A pod clips to each flank of a curtain robot and holds a sprung arm. This piece closes the pod toward the main unit, 400,000 a year. Heights are from the unit's base, depths from the pod's mating face into the unit.
- Pod shell: rim 37 mm wide, from 7 to 138 mm high; four 2 mm countersunk screws, 12.5 mm each side at height 123.5 and 9 mm each side at 46.5.
- Main unit: a bay 31 mm wide, 10 mm deep, from height 8.5 to a roof at 74.5, which takes the arm's 52 N upward; a slot 8 mm wide, from height 130.7 to 133.9 at its mouth, slanting up at 35°, about which the pod swings 5°, and which takes the 52 N until the pod is swung shut.
- Two finger catches, 22.4 mm tall, centred at height 61.75, slide inward by 1.8 mm against 6 N springs.
- The arm's guide, at heights 119 to 123, pushes toward the unit with up to 90 N, and 190 N when the curtain is pulled hard by hand.
- The arm's slider must stop at height 56.8.

The cover has to pass the arm's pull to the main unit and guide the catches, all in a thin space. A PC-ABS V0 moulding does this in one piece.

A 1.2 mm plate closes the pod, and a bulge 30 mm wide and 9.5 mm deep fills the bay. The bulge's top edge bears under the bay's roof, so the 52 N goes there and not through the catches. Inside the bulge, ribs guide the catches and seat their springs; the lower guide is also the slider's upper stop. Two ribs, 3 mm high, run from the guides to the top and stiffen the plate between its screws.

The forked tab at the top slants at 35°. It hooks into the slot first, and the pod then swings about it. Until the pod is shut, the tab bears the 52 N, so the plate behind it is 2.1 mm thick. A pad behind the arm's guide rests on the unit's wall, so the guide's push doesn't bend the plate. The lower screws sit in wells, to reach the pod's bosses from the bulge's face.

The model, in CadQuery:

```python
"""Pod cover. Z is the height from the unit's base, and Y runs across the pod. X runs outward from the unit's middle:
the pod's mating face lies at X = 21.15, and depth into the unit runs toward -X."""

import math
import cadquery as cq

SIDES = (-1, 1)
DRAFT = 0.6  # degrees, on ribs, bosses and pockets
PLAY = 0.15  # between mouldings that slide
HALF_X = 21
SEAT_Y = 18.8
SEAT_Z = (6.5, 138)
SEAT_N = 2.6
SEAT_SLOPE = 0.027
POD_RIM_X = HALF_X + PLAY
COVER_T, COVER_ROW = 1.2, (16.6, 9.5, 133.8, 17.5, 17.5)
COVER_RIB_Y, COVER_RIB_T, COVER_RIB_H, COVER_RIB_END = 9, 1.2, 3, 131.4
COVER_X = POD_RIM_X + COVER_T
BULGE_ROWS = [(POD_RIM_X, 15, 10.6, 74.6), (15.4, 14.8, 10.8, 74.5), (11.7, 11.8, 13.6, 74.4)]  # x, half width, bottom, top
COVER_SCREWS = ((POD_RIM_X, 12.5, 123.5), (POD_RIM_X - 0.6, 9, 46.5))
TAB_Y, TAB_Z, TAB_T, TAB_DROP, TAB_SLOPE = 3.7, 133.6, 2.8, 2, 35
PANEL_Z, PANEL_GAP, DIMPLE_Z, DIMPLE_D, DIMPLE_DEPTH = (83, 96), 3.6, 25, 6, 0.25
OPENING_D = 9.6
OPENING_FLOOR = (121.6, 123)
TAB_PAD_X, TAB_PAD_Z = COVER_X + 0.9, (OPENING_FLOOR[1] + 0.4, COVER_RIB_END)  # behind the tab, which bears the arm's spring until the pod is swung shut
CATCH_Z = 61.75
CATCH_H = 22.4
CATCH_TRAVEL = 1.8
CATCH_Y = (13.8, 16.2)
LEG_X = 19.4
LEG_Z = (2.3, 3.7)
CENTRE_RIB = 0.7
TOE_X, TOE_Y = 14.2, 4  # toes and ears stop a catch on both sides of its spring, so that it stands square
GUIDE_Z = (LEG_Z[1] + PLAY, LEG_Z[1] + PLAY + 1.1)
FOOT_TOP = 29
SPRING_SEAT_Z = OPENING_FLOOR[0] - 2.4
WING_Y = 7.2


def sin(angle):
    return math.sin(math.radians(angle))


def cos(angle):
    return math.cos(math.radians(angle))


def tan(angle):
    return math.tan(math.radians(angle))


def both(half):
    return -half, half


def about(middle, width):
    return middle - width / 2, middle + width / 2


def handed(side, span):
    return tuple(side * v for v in span)


def rib(root, tip, y, z, draft=DRAFT):
    """A block over the spans y and z, drawn along X; it narrows from root to tip."""
    return (
        cq.Workplane("YZ", origin=(root, sum(y) / 2, sum(z) / 2))
        .rect(abs(y[1] - y[0]), abs(z[1] - z[0]))
        .extrude(tip - root, taper=draft)
    )


def boss(root, tip, at, d, draft=DRAFT):
    return cq.Workplane("YZ", origin=(root, *at)).circle(d / 2).extrude(tip - root, taper=draft)


def countersink(depth):
    """For a countersunk screw of 2 that goes in along +X, with room for its driver."""
    return (
        cq.Workplane("XY")
        .polyline([(-3, 0), (-3, 2.05), (-0.05, 2.05), (0.9, 1.1), (depth, 1.1), (depth, 0)])
        .close()
        .revolve(360, (0, 0, 0), (1, 0, 0))
    )


def quarter(n, count):
    """Points of a quarter oval from (0, 1) to (1, 0); n is 2 for a circle and more for a fuller one."""
    rays = [(sin(90 * k / count), abs(cos(90 * k / count))) for k in range(count + 1)]
    return [(a / (size := (a ** n + b ** n) ** (1 / n)), b / size) for a, b in rays]


def bulge_outline(half, bottom, top):
    return (
        cq.Sketch()
        .push([(0, (bottom + top) / 2)])
        .rect(2 * half, top - bottom)
        .reset()
        .vertices("<Y")
        .fillet(0.83 * half)
    )


def pod_ring(x, half, bottom, top, low_end, high_end):
    straight, steps = (0.06, 0.2, 0.5, 0.8, 0.94), 2 * ([1] * 6 + [1.3, 2.6, 4.6, 4.6, 2.6, 1.3] + [1] * 6)
    low, high = bottom + low_end, top - high_end
    edge = [*((half * a, low - low_end * b) for a, b in quarter(SEAT_N, 6)), *((half, low + f * (high - low)) for f in straight),
            *((half * a, high + high_end * b) for a, b in quarter(SEAT_N, 6)[::-1])]
    points = edge + [(-y, z) for y, z in edge[-2:0:-1]]
    parameters = [sum(steps[:k]) for k in range(len(steps) + 1)]
    return cq.Workplane("YZ", origin=(x, 0, 0)).spline(points, periodic=True, parameters=parameters, makeWire=True)


def pod_parting():
    """All on the main unit's side of the pod's rim."""
    edge = POD_RIM_X - SEAT_SLOPE * 60
    return (
        cq.Workplane("XY", origin=(0, 0, -40))
        .polyline([(-20, -60), (edge, -60), (POD_RIM_X, 0), (edge, 60), (-20, 60)])
        .close()
        .extrude(240)
    )


def bulge(wall=0):
    rows = [(x + wall * (k > 0) + COVER_T * (wall > 0 and k == 0), half - wall, bottom + wall, top - wall) for k, (x, half, bottom, top) in enumerate(BULGE_ROWS)]
    outlines = [bulge_outline(half, bottom, top).moved(cq.Location((0, 0, x))) for x, half, bottom, top in rows]
    return cq.Workplane("YZ").placeSketch(*outlines).loft(ruled=True)


def catch_windows():
    inner, outer = CATCH_Y[0] - CATCH_TRAVEL - 1.7, SEAT_Y + 2
    return (
        cq.Workplane("ZY", origin=(COVER_X + 1, 0, 0))
        .pushPoints([(CATCH_Z, side * (inner + outer) / 2) for side in SIDES])
        .rect(CATCH_H + 0.7, outer - inner)
        .extrude(COVER_X + 1 - (BULGE_ROWS[-1][0] - 1), taper=DRAFT)
    )


def tab(y, rise):
    """A slanted band over the span y, between two heights above the top of a pod's tab."""
    x = (POD_RIM_X - (TAB_DROP + 0.3) / tan(TAB_SLOPE), POD_RIM_X)
    outline = [(x[i], TAB_Z + (POD_RIM_X - x[i]) * tan(TAB_SLOPE) + rise[k]) for i, k in ((0, 0), (1, 0), (1, 1), (0, 1))]
    return cq.Workplane("XZ", origin=(0, y[0], 0)).polyline(outline).close().extrude(y[0] - y[1])


def bulge_ribs():
    """Guides of the catches, steps that their toes hook behind, seat of their springs, ledges under their ears, wells of the lower screws, and ribs past the windows."""
    floor, roof, (x, y, z) = BULGE_ROWS[-1][0] + COVER_T, BULGE_ROWS[-1][3], COVER_SCREWS[1]
    guide, sill = sum(GUIDE_Z) / 2, CATCH_Z - CATCH_H / 2 - 0.5
    ribs = rib(floor, LEG_X, both(CENTRE_RIB + 0.03), about(CATCH_Z, 2 * GUIDE_Z[0] + 1))
    for way in SIDES:
        ribs = ribs.union(rib(floor, LEG_X, both(CATCH_Y[0] - 3.2), (CATCH_Z + way * (GUIDE_Z[0] - 0.05), CATCH_Z + way * GUIDE_Z[1])))
    ribs = ribs.union(rib(floor, LEG_X - 0.4, both(0.6), (FOOT_TOP, roof)))
    for side in SIDES:
        for way in SIDES:
            ribs = ribs.union(rib(floor, TOE_X - 0.1, handed(side, (TOE_Y, CATCH_Y[0] - 3.6)), (CATCH_Z + way * LEG_Z[0], CATCH_Z + way * guide)))
        ribs = (
            ribs.union(rib(floor, LEG_X - 0.4, about(side * COVER_RIB_Y, COVER_RIB_T), (z, CATCH_Z - guide)))
            .union(boss(floor, COVER_X, (side * y, z), 6.5))
            .union(rib(floor, COVER_X, handed(side, (y, SEAT_Y)), (sill - 1.3, sill)))
        )
    return ribs.intersect(bulge(COVER_T / 2))


def cover_stringers():
    """Two ribs from the catches' guides over the bulge's roof up to the tab."""
    floor, roof, root, top = BULGE_ROWS[-1][0] + COVER_T, BULGE_ROWS[-1][3] - COVER_T / 2, COVER_X - COVER_T / 2, COVER_X + COVER_RIB_H
    start, slope = CATCH_Z + sum(GUIDE_Z) / 2, COVER_RIB_H + 0.7
    outline = [(floor, start), (LEG_X - 0.4, start), (top, start + slope), (top, COVER_RIB_END - slope), (COVER_X, COVER_RIB_END), (root, COVER_RIB_END), (root, roof), (floor, roof)]
    left, right = [rib(floor - 1, top + 1, about(side * COVER_RIB_Y, COVER_RIB_T + 0.04), (CATCH_Z, SEAT_Z[1])) for side in SIDES]
    return left.union(right).intersect(cq.Workplane("XZ").polyline(outline).close().extrude(SEAT_Y, both=True))


part = (
    pod_ring(POD_RIM_X, *COVER_ROW)
    .extrude(COVER_T)
    .union(bulge())
    .cut(bulge(COVER_T))
    .cut(catch_windows())
)

# Forked tab, which slants up into the main unit's wall; the pod swings about it
part = (
    part.union(tab(both(TAB_Y), (-TAB_T * 2 / 3, 0)))
    .union(rib(COVER_X, TAB_PAD_X, both(COVER_RIB_Y), TAB_PAD_Z))
    .union(rib(COVER_X, TAB_PAD_X, both(OPENING_D / 2 - 0.3), (TAB_PAD_Z[1] - 1, TAB_Z - 0.4)))
)
for side in SIDES:
    part = part.union(tab(handed(side, (TAB_Y - 1.4, TAB_Y)), (-TAB_T, 0)))

# Thumb panel with its grip bar, fixed
recess = rib(POD_RIM_X, POD_RIM_X + 0.3, (-SEAT_Y, 0), PANEL_Z, 0).edges("|X").fillet(3)
panel = rib(POD_RIM_X + 0.15, POD_RIM_X + 0.3, (-COVER_ROW[0] + 0.2, -PANEL_GAP), PANEL_Z, 0).edges("|X and >Y").fillet(3)
grip = rib(POD_RIM_X, POD_RIM_X + 0.3, about(-8, 1.2), about(sum(PANEL_Z) / 2, 8), 0).edges("|X").fillet(0.5)
part = part.cut(recess).union(panel).union(grip)
part = part.cut(boss(0, BULGE_ROWS[-1][0] + DIMPLE_DEPTH, (0, DIMPLE_Z), DIMPLE_D, 0))

# A pad behind the guide bush hands the arm's push on to the main unit's wall
pad = (
    rib(HALF_X - 1, POD_RIM_X, both(WING_Y), (SPRING_SEAT_Z - 1, OPENING_FLOOR[1] + 1), 0)
    .edges("|X")
    .fillet(1)
    .cut(pod_parting().translate((0.02 - PLAY, 0, 0)))
)
part = part.union(pad).union(bulge_ribs()).union(cover_stringers())

x, y, z = COVER_SCREWS[1]
for side in SIDES:
    part = part.cut(boss(BULGE_ROWS[-1][0], x, (side * y, z), 4.4))
for x, y, z in COVER_SCREWS:
    for side in SIDES:
        part = part.cut(countersink(2).translate((x, side * y, z)))

result = part
```
